A small electric gripper picks plastic lamp parts, 24 mm wide and up to 0.5 kg, between two aluminium fingers, and this piece lines the inner face of each, so 60 are needed a year. The face is 22 × 22 mm with a step at its root that the piece can stand on, and the bare faces travel from 38 mm apart to a stop at 24 mm. The gripper presses with 30 N, 40 N at most, and the parts must neither slip nor show marks.

At their stop the bare fingers are 24 mm apart, just the part's width, so they couldn't press on it. A lining 1 mm thick on each brings the closed gap to 22 mm and leaves 1 mm of travel in hand on each side.

NBR rubber is soft enough for painted or clear plastic and grips well. With friction of about 0.6 the pair holds 2 × 30 × 0.6 = 36 N, seven times the part's weight of 5 N.

The pad covers the whole 22 × 22 mm face, which keeps the pressure down to 30/484 = 0.06 MPa where the part fills the pad. It stands on the finger's step, so it is placed without a gauge, and is glued on.

It is cut by laser from sheet with 1 mm corner radii. No mould is needed for 60 a year.

The model, in CadQuery:

```python
"""Finger pad. It is bonded to the blade, and stands on the finger's foot."""

import cadquery as cq

JAW = (12, 22)
FINGER_H = 26
FINGER_FOOT = 4
FINGER_PAD_T = 1  # rubber on each blade; the pads open to 36 and close to 22, across the 24 wide parts of up to 0.5 kg
w = FINGER_H - FINGER_FOOT
h = JAW[1]
thick = FINGER_PAD_T
corner = 1

result = (
    cq.Workplane("XY")
    .box(w, h, thick, centered=(True, True, False))
    .edges("|Z")
    .fillet(corner)
)
```
